Please design the fixed abutment for setting the mesh of a rack drive. The drive hangs on a plate 200 wide, 140 high and 15.9 mm thick, which lies against a vertical steel face. With its screws loosened, the plate slides 3 mm up or down, and the rack is above the pinion.

The datum is that steel face and the middle of the plate's lower edge. From below, the fitter must be able to push the plate up in fine steps and lock the setting. 

The drive weighs 20 kg. If the plate's own screws slip, the teeth add 3.2 kN downward. Each machine has three such drives, so 60 a year.

Fine steps and a firm hold call for a screw pushing up against the plate's edge, so this part is a nut that is welded in place. It is a 44 mm length sawn from 12.7 x 19.05 mm S235 bar, with one M8 thread through its 12.7 mm thickness.

It sits 8 mm below the plate's edge, which leaves room for the 3 mm of downward travel. The thread is 9 mm off the steel face, near the middle of the plate's thickness, so the screw pushes the plate nearly straight. A thin nut below the block locks the setting. A 25 mm screw is too short for this: at mid-travel it leaves 4.3 mm under the block for the 4 mm nut, so the plate could rise at most 0.3 of its 3 mm. Full travel takes 12.7 + 8 + 3 + 4 = 27.7 mm of full thread, and up to 3 pitches under the head, 3.75 mm, may not be fully cut. That makes 31.45 mm, which an M8x30 misses by 1.45 mm, so the screw is an M8x35. At mid-travel it leaves 14.3 mm under the block.

At 3.4 kN the M8 screw sees about 93 MPa. The same force, 9 mm off the face, bends the block's root with 31 Nm, or 26 MPa over 44 x 12.7 mm.

The part in CadQuery (millimetres):

```python
"""Jack block. The origin lies on the steel face at the middle of the plate, 70 mm above its lower edge; y points up, z out from the face."""

import cadquery as cq

P13 = 12.7
P19 = 19.05
MOTOR_PLATE = (200, 140)

JACK_Y = -MOTOR_PLATE[1] / 2 - 8
JACK_SCREW = 8  # M8x35


def make_jack_block():
    return (
        cq.Workplane("XZ", origin=(0, JACK_Y, 0))
        .moveTo(0, P19 / 2)
        .rect(44, P19)
        .moveTo(0, 9)
        .circle(JACK_SCREW / 2)
        .extrude(P13)
    )


result = make_jack_block()
```
